We need 2,000 a year of the upright that steadies the free end of a stage's ball screw. Heights are from its foot, depths from its inner face.

The screw's axis is 27 up. A 696 bearing (15 x 5) sits flush with the inner face and must be free to slide at least 0.75 outward, since the motor fixes the screw's position. The screw's 6 mm tip ends 8 deep, and a clip on it, 9 across and 5.1 to 5.8 deep, keeps the bearing in place. A rail, 15 wide and 10 high, passes through under the axis without touching. A guide block with a grease nipple may be used: it needs a space 4.5 across and 5 deep, 13.2 up.

The foot area is 42 x 10. At its middle are two M4 screws, 23 apart, entering 6.4, and two 2.5 dowels, 36 apart, standing 5 proud. Tool plates sweep over at a height of 38. The bearing carries a few newtons sideways and no thrust. Dry, indoors.

What matters is the bearing's place over foot and dowels, so I mill the plate from 6061-T6 and cut foot, rail notch and seat in one set-up. The foot's holes are then tapped and reamed from the seat's centre. The axis is held to 27 within 0.015.

The seat is 15 across and 6.2 deep: 5 for the bearing and 1.2 to slide in. A 13 bore runs on through for the screw's tip and its clip. A crown of R10 leaves 2.5 around the seat and tops out at 37, so tool plates clear it by 1. Below 20.5 the plate widens to 42 to reach the dowels.

The notch is 15.3 x 10.2, and drilled corners clear the rail's edges. The dowel holes are 2.52, a sliding fit, so the plate lifts off for service, together with the screw, the motor and the carriage, which is first unscrewed from the guide block, since the bearing in its seat keeps the plate from rising alone. The nipple's pocket is 4.5 x 5. Black anodised.

The part in CadQuery (millimetres):

```python
"""End plate. The origin is on the screw's axis at the outer face; y is up, with the foot at y = -27, and the inner face is at z = 10."""

import cadquery as cq

PITCH = {2: 0.4, 2.5: 0.45, 3: 0.5, 4: 0.7, 6: 1}
EDGE = 0.3
LEAD_IN = 0.5
WIDTH = 42
BASE_T = 8
END_T = 10
AXIS_Z = 35
FOOT = AXIS_Z - BASE_T
FOOT_SCREWS = 23
FOOT_THREAD = 7.5
FOOT_DRILL = 8.7
DOWEL_D, DOWEL_L, DOWEL_SPAN = 2.5, 10, 36  # ISO 2338 m6: two set the upright on the base
DOWEL_PLAY = 0.02
DOWEL_DRILL = 2.3
DOWEL_ROOM = 1
CORNER_R, SHOULDER, CROWN_R, NECK_R = 4, 20.5, 10, 6
NOTCH_RELIEF = 3
NOTCH_PLAY, NOTCH_ROOF = 0.3, 0.2  # the upright stands clear of the rail
NIPPLE_D, NIPPLE_H = 4.5, 13.2
NIPPLE_DEPTH = 5
END_BORE = 13
END_FLOAT = 1.2  # the end bearing slides in its seat, wherever the motor sets the screw, and takes no thrust
RAIL_W = 15
RAIL_H = 10
END_BEARING = dict(bore=6, outside=15, width=5, split=8.9)  # 696
FOOT_DOWEL = dict(d=DOWEL_D + DOWEL_PLAY, depth=DOWEL_L / 2 + DOWEL_ROOM, mouth=LEAD_IN)


def tapped_hole(d, thread, drill):
    """A blind tapped hole below z = 0."""
    core = (d - PITCH[d]) / 2
    points = [(0, 0), (0, -drill), (core, -drill), (core, -thread), (d / 2, -thread), (d / 2, 0)]
    return cq.Workplane("XZ").polyline(points).close().revolve(360, (0, 0, 0), (0, 1, 0))


def dowel_hole(d, depth, mouth):
    """A blind reamed hole below z = 0, with a chamfered mouth."""
    core, floor = DOWEL_DRILL / 2, -depth - DOWEL_ROOM
    points = [(0, 0), (0, floor), (core, floor), (core, -depth), (d / 2, -depth), (d / 2, -mouth), (d / 2 + mouth, 0)]
    return cq.Workplane("XZ").polyline(points).close().revolve(360, (0, 0, 0), (0, 1, 0))


def rail_notch():
    """Straddles the rail; drilled corners clear the rail's edges."""
    return (
        cq.Workplane("XY", origin=(0, -FOOT, 0))
        .rect(RAIL_W + NOTCH_PLAY, 2 * (RAIL_H + NOTCH_ROOF))
        .extrude(END_T)
        .pushPoints([(s * RAIL_W / 2, RAIL_H) for s in (-1, 1)])
        .circle(NOTCH_RELIEF / 2)
        .extrude(END_T)
        .pushPoints([(s * (RAIL_W + NOTCH_PLAY) / 2, 0) for s in (-1, 1)])
        .polygon(4, 2 * LEAD_IN)
        .extrude(END_T)
    )


def end_plate_outline():
    side, top = WIDTH / 2, SHOULDER - FOOT
    return (
        cq.Workplane("XY")
        .moveTo(-side, -FOOT)
        .lineTo(side, -FOOT)
        .lineTo(side, top - CORNER_R)
        .tangentArcPoint((side - CORNER_R, top), relative=False)
        .lineTo(CROWN_R + NECK_R, top)
        .tangentArcPoint((CROWN_R, top + NECK_R), relative=False)
        .lineTo(CROWN_R, 0)
        .tangentArcPoint((-CROWN_R, 0), relative=False)
        .lineTo(-CROWN_R, top + NECK_R)
        .tangentArcPoint((-CROWN_R - NECK_R, top), relative=False)
        .lineTo(-side + CORNER_R, top)
        .tangentArcPoint((-side, top - CORNER_R), relative=False)
        .close()
    )


foot_hole, pin_hole, seat = tapped_hole(4, FOOT_THREAD, FOOT_DRILL), dowel_hole(**FOOT_DOWEL), END_BEARING["outside"]
bore_rims = cq.selectors.NearestToPointSelector((0, 0, 0)) + cq.selectors.NearestToPointSelector((0, 0, END_T))

plate = (
    end_plate_outline()
    .extrude(END_T)
    .faces("|Z")
    .edges()
    .chamfer(EDGE)
    .cut(rail_notch())
    .faces(">Z")
    .workplane(origin=(0, 0, END_T))
    .cboreHole(END_BORE, seat, END_BEARING["width"] + END_FLOAT)
    .edges(bore_rims)
    .chamfer(EDGE)
    .faces(">Z")
    .workplane(origin=(0, NIPPLE_H - FOOT, END_T))  # room for a block with a grease nipple
    .hole(NIPPLE_D, NIPPLE_DEPTH)
)

foot = cq.Workplane("XZ", origin=(0, -FOOT, END_T / 2))
for hole, span in ((foot_hole, FOOT_SCREWS), (pin_hole, DOWEL_SPAN)):
    plate = plate.cut(foot.rarray(span, 1, 2, 1).eachpoint(lambda loc: hole.val().moved(loc), True))

result = plate
```
